In a pipette's three-figure counter, this lowest wheel shows single microlitres and carries to the tens. Heights are from its foot; mm.

- Runs on a fixed steel pin, 2 across.
- Driven 1:1 by a gear of module 0.5, 24 teeth, 20°, with its axis 12 behind.
- Carry pinion: module 0.55, 8 teeth, shift +0.4, axis 7.7 away at 140° from the front. Every second tooth is long (tip radius 2.87) and fills heights 5.15 to 6.45; all eight fill 6.45 to 8.25.
- Once a turn, the pinion must turn by exactly two teeth. Otherwise it must be blocked.
- The next wheel rests on this one at 7.4.
- The window is 6.8 in front of the pin's axis. Figures at least 2 high, ten round the wheel.
- Light torque, no lubrication, steam at 121 °C.
- 50,000 a year.

Gear, figure band and carry have to stay in phase, so they are one moulding. PVDF runs dry on steel and bears steam.

From the foot up: a 24-tooth gear, 2.2 mm thick; a band of 6.05 mm radius and 2.5 mm high for the printed figures, with ten ticks; then a smooth rim of 5.83 mm radius. The band stands 0.75 mm behind the window.

The rim does the blocking. Two neighbouring long teeth of the pinion straddle it, so the pinion cannot turn. At one place the rim has a notch 1.3 mm deep, and there two teeth, cut as if from a 20-tooth wheel, rise to 7.2 mm. The notch frees the long tooth while the two teeth move the pinion by two of its eight.

The hub is 4.2 mm wide, ends at 7.4 mm to carry the next wheel, and has a 2.12 mm bore. A ring-shaped core from below keeps the walls thin, so that the gear stays round.

The model, in FreeCAD:

```python
"""Units wheel."""

import FreeCAD as App
import Part
from FreeCAD import Vector
from math import acos, cos, degrees, radians, sin, tan

DRAFT = 0.6
SLOPE = tan(radians(DRAFT))
CLICKS = 10
GEAR_M = 0.5
GEAR_TEETH = 24
GEAR_T = 2.2
CARRY_M = 0.55
CARRY_TEETH = 20
CARRY_SHIFT = 0.4
PINION_ANGLE = 140
BAND_R = 6.05
BAND_T = 2.5
RIM_NOTCH = 1.3
WHEEL_PITCH = 6.5
CARRY_T = 1.3
DRUM_R, DRUM_T, HUB_TOP = CARRY_M * (CARRY_TEETH / 2 + 1 - CARRY_SHIFT), BAND_T + RIM_NOTCH, WHEEL_PITCH - CARRY_T
AXLE_D = 2
AXLE_PLAY = 0.06
O, Z = Vector(0, 0, 0), Vector(0, 0, 1)


def level(h):
    return Vector(0, 0, h)


def polar(r, angle):
    return Vector(r * cos(radians(angle)), r * sin(radians(angle)), 0)


def spin(*points):
    """Revolves a polygon of (radius, height) about z."""
    corners = [Vector(r, 0, h) for r, h in points]
    return Part.Face(Part.makePolygon(corners + corners[:1])).revolve(O, Z, 360)


def post(d, h0, h1):
    """A drafted pin, d across at h0 and narrowing toward h1."""
    return Part.makeCone(d / 2, d / 2 - SLOPE * (h1 - h0), h1 - h0, level(h0))


def gear(module, teeth, shift=0, only=None):
    """Involute teeth at 20 degrees with moulding backlash, the first along +x."""
    pitch_r = module * teeth / 2
    base_r, root_r, tip_r = pitch_r * cos(radians(20)), pitch_r - (1.25 - shift) * module, pitch_r + (1 + shift) * module
    half = 90 / teeth + degrees((shift * tan(radians(20)) - 0.05) * module / pitch_r)

    def flank(r, side, middle):
        involute = [degrees(tan(a) - a) for a in (radians(20), acos(base_r / r))]
        return polar(r, middle + side * (half + involute[0] - involute[1]))

    foot = half + degrees(tan(radians(20)) - radians(20))
    radii = (base_r, (base_r + tip_r) / 2, tip_r)
    only = list(only or range(teeth))
    edges = []
    for k, following in zip(only, only[1:] + [only[0] + teeth]):
        middle, next_middle = 360 / teeth * k, 360 / teeth * following
        rise = [flank(r, -1, middle) for r in radii]
        fall = [flank(r, 1, middle) for r in reversed(radii)]
        root_start, root_end = middle + foot, next_middle - foot
        edges += [
            Part.LineSegment(polar(root_r, middle - foot), rise[0]).toShape(),
            Part.Arc(*rise).toShape(),
            Part.Arc(rise[-1], polar(tip_r, middle), fall[0]).toShape(),
            Part.Arc(*fall).toShape(),
            Part.LineSegment(fall[-1], polar(root_r, root_start)).toShape(),
            Part.Arc(
                polar(root_r, root_start),
                polar(root_r, (root_start + root_end) / 2),
                polar(root_r, root_end),
            ).toShape(),
        ]
    return Part.Face(Part.Wire(edges))


teeth = gear(GEAR_M, GEAR_TEETH).rotated(O, Z, 180 / GEAR_TEETH)
thickness = GEAR_T

step, top = 360 / CARRY_TEETH, thickness + DRUM_T
wheel = teeth.extrude(level(thickness))

band = post(2 * BAND_R, thickness, thickness + BAND_T)
tick = Part.makeBox(0.3, 0.4, BAND_T, Vector(BAND_R - 0.15, -0.2, thickness))
band = band.cut([tick.rotated(O, Z, 360 / CLICKS * k) for k in range(CLICKS)])  # a tick for each digit
drum = Part.makeCylinder(DRUM_R, DRUM_T, level(thickness))  # the smooth rim that the pinion rides
wheel = wheel.fuse(band).fuse(drum)

carry = gear(CARRY_M, CARRY_TEETH, -CARRY_SHIFT, only=(0, 1)).rotated(O, Z, PINION_ANGLE - 1.5 * step)
notch = Part.makeCylinder(DRUM_R + 1, RIM_NOTCH, level(top - RIM_NOTCH), Z, step)
notch = notch.rotated(O, Z, PINION_ANGLE - 1.5 * step)
notch = notch.cut(carry.translated(level(top - RIM_NOTCH)).extrude(level(RIM_NOTCH)))
wheel = wheel.cut(notch)

wheel = wheel.fuse(carry.translated(level(top)).extrude(level(HUB_TOP - DRUM_T - 0.2)))
wheel = wheel.fuse(post(4.2, top, thickness + HUB_TOP))
wheel = wheel.cut(spin((2.1, 0), (3.7, 0), (3.6, top - 0.6), (2.2, top - 0.6)))
wheel = wheel.cut(Part.makeCylinder(AXLE_D / 2 + AXLE_PLAY, thickness + HUB_TOP))

result = wheel.removeSplitter()
Part.show(result)
```
